- Carries the magnet whose field tells a sensor the angle of a motor shaft.
- Shaft tail, steel: 1:10 taper, 9 mm at its large end (the datum) and 8.3 at the tip, 7 mm on. An M4 thread runs 10 mm into the tip.
- Magnet: disc, 10 mm across and 3 thick, magnetised across its face. It must run true to the shaft.
- Sensor board: its underside is 16.5 mm from the datum, and the magnet's face should stand 2.5 mm short of it.
- The shaft is sometimes drawn out through a bearing with a 17 mm bore; the hub should stay on.
- 3,000 rpm, both ways, near 100 °C.
- Steel close round the magnet would weaken its field.
- Quantity: 1,000 a year.

The hub is brass, which leaves the magnet's field alone and turns cleanly. At 14 mm across it passes the 17 mm bearing bore with the shaft.

A matching taper centres it without play. Its mouth is 8.9 mm, so it seats 1 mm short of the taper's large end, and the shaft's tip stays 0.5 clear of the web. The hub can therefore always draw up tight.

One countersunk M4 screw through the 3.5 mm web pulls it on. It is of A2 stainless steel, which is barely magnetic, as its head lies right under the magnet. The countersink opens to 9.3 mm, which lets the head sit just below the pocket's floor. The magnet is then bonded in over the screw, so it can be a solid disc with no hole to weaken it. Its pocket is 10.2 mm across and 3 deep, with a 1.9 mm wall.

The hub is 13 mm long. That puts the magnet's face 14 mm from the datum, 2.5 short of the board.

The model, in FreeCAD:

```python
"""Encoder hub.

Its z runs from its mouth, 1 mm from the taper's large end, towards the magnet.
The Z_ constants are places in the motor, from its mounting face; the taper's large end is at Z_TAPER.
"""

import math
import FreeCAD as App
import Part
from FreeCAD import Vector

CLEARANCE = {3: 3.4, 4: 4.5, 6: 6.6}
REAR_BEARING = (17, 47, 14, 26.5, 8.7)  # 6303
Z_REAR_BEARING = 119
Z_CLIPS = Z_REAR_BEARING + REAR_BEARING[2]
Z_TAPER, TAPER_D, TAPER_L, TAPER = Z_CLIPS + 3, 9, 7, 0.1  # encoder taper 1:10
Z_TAIL = Z_TAPER + TAPER_L
HUB_D, HUB_STANDOFF, HUB_TIP_GAP, HUB_WEB = 14, 1, 0.5, 3.5  # it passes the rear bearing's bore, so it stays on when the rotor is drawn
SENSOR_MAGNET_D, SENSOR_MAGNET_T, SENSOR_MAGNET_PLAY = 10, 3, 0.2  # a solid disc: 90 mT at the sensor's die, which needs 30
HUB_SINK_D = 9.3
Z_HUB = Z_TAPER + HUB_STANDOFF
Z_SENSOR_MAGNET = Z_TAIL + HUB_TIP_GAP + HUB_WEB


def chamfered(profile):
    """A turned profile with its chamfers worked out into points."""
    points = []
    for k, (d, z, *cut) in enumerate(profile):
        if not cut:
            points.append((d, z))
            continue
        for d2, z2, *_ in (profile[k - 1], profile[(k + 1) % len(profile)]):
            share = cut[0] / math.hypot((d2 - d) / 2, z2 - z)
            points.append((d + (d2 - d) * share, z + (z2 - z) * share))
    return points


def half_section(profile):
    points = [Vector(d / 2, 0, z) for d, z in chamfered(profile)]
    return Part.Face(Part.makePolygon(points + points[:1]))


HUB_CONE_L = Z_TAIL + HUB_TIP_GAP - Z_HUB
HUB_SEAT = Z_SENSOR_MAGNET - Z_HUB
HUB_L = HUB_SEAT + SENSOR_MAGNET_T
HUB_MOUTH, HUB_POCKET = TAPER_D - TAPER * HUB_STANDOFF, SENSOR_MAGNET_D + SENSOR_MAGNET_PLAY
HUB_CONE = [(HUB_MOUTH, 0, 0.3), (HUB_MOUTH - TAPER * HUB_CONE_L, HUB_CONE_L), (CLEARANCE[4], HUB_CONE_L)]
HUB_CUP = [(CLEARANCE[4], HUB_SEAT - (HUB_SINK_D - CLEARANCE[4]) / 2), (HUB_SINK_D, HUB_SEAT), (HUB_POCKET, HUB_SEAT), (HUB_POCKET, HUB_L, 0.3)]

hub = half_section([*HUB_CONE, *HUB_CUP, (HUB_D, HUB_L, 0.3), (HUB_D, 0, 0.3)]).revolve(Vector(0, 0, 0), Vector(0, 0, 1), 360)

result = hub
Part.show(result)
```
